The outer boom section of a demolition robot is a welded box. This plate closes its upper side. Coordinates run from the section's inner pivot: u along the boom, v toward its back.

- Two side plates, 10 mm thick, stand 100 mm apart. Their upper edges run level at v 76 from u 215 to 650, then fall toward the tool pivot at u 895, v 0, with an eye of 47 mm radius.
- The seams must be unbroken fillets of 6 mm along both edges.
- The box bends with up to 22 kN m at u 740, where the sides are about 113 mm deep.
- A bearing boss at u 760, v 10 has a grease nipple on its upper side, to be reached from outside.
- Dust, rubble and constant hammering.
- Quantity: 30 a year.

Without a top and bottom, the two sides alone would carry 22 kN m at about 520 MPa, well past the yield of S355. Plates of 8 mm across top and bottom more than double the section's stiffness and bring it to about 220 MPa.

The plate is a strip 100 mm wide, laser-cut and folded once by about 7° at u 650, so that it follows the sides' edges. One fold avoids a cross seam, which hammering would crack first. Its outer face lies 8 mm below the level edges. That ledge gives the 6 mm fillets a corner to lie in.

It runs from u 185 to 855 and stops short of the tool pivot's boss. A 26 mm hole stands over the boss at u 760 and lets a grease gun through. It is round and on the middle line, away from the seams.

CAD program (CadQuery, mm):

```python
"""Boom three back."""

import math
import cadquery as cq

BEND_R = {3: 5, 4: 8, 5: 10, 6: 14, 8: 18, 10: 24, 12: 30}  # inside bend radius for each thickness
BOOM_IN = 50
BOOM_WALL = 8
BOOM3_L = 895
ROCKER_PIVOT = (760, 10)
BOOM3_BACK = [(650, 76), (215, 76), (70, 140)]
RECESS = 8  # of a box's top and bottom: the ledge for a fillet of 6

(u0, v0), (u1, v1), _ = BOOM3_BACK

start = (BOOM3_L - 40, 44)
bend = (u0, v0 - RECESS)
end = (u1 - 30, v1 - RECESS)

fold = math.atan2(bend[1] - start[1], start[0] - bend[0])
along = cq.Vector(-math.cos(fold), math.sin(fold), 0)
inward = cq.Vector(-math.sin(fold), -math.cos(fold), 0)

# The path is the outer face, and the thickness lies below it
inner_start = (start[0] + inward.x * BOOM_WALL, start[1] + inward.y * BOOM_WALL)
inner_bend = (bend[0] - BOOM_WALL * math.tan(fold / 2), bend[1] - BOOM_WALL)
inner_end = (end[0], end[1] - BOOM_WALL)

wall = (
    cq.Workplane("XY")
    .polyline([start, bend, end, inner_end, inner_bend, inner_start])
    .close()
    .extrude(BOOM_IN, both=True)
    .edges(cq.selectors.NearestToPointSelector((*bend, 0)))
    .fillet(BEND_R[BOOM_WALL] + BOOM_WALL)
    .edges(cq.selectors.NearestToPointSelector((*inner_bend, 0)))
    .fillet(BEND_R[BOOM_WALL])
)

# for a grease gun
window = cq.Plane(
    origin=cq.Vector(*start, 0) + along * (BOOM3_L - 40 - ROCKER_PIVOT[0]),
    xDir=along,
    normal=inward,
)
result = wall.cut(cq.Workplane(window).circle(26 / 2).extrude(BOOM_WALL))
```
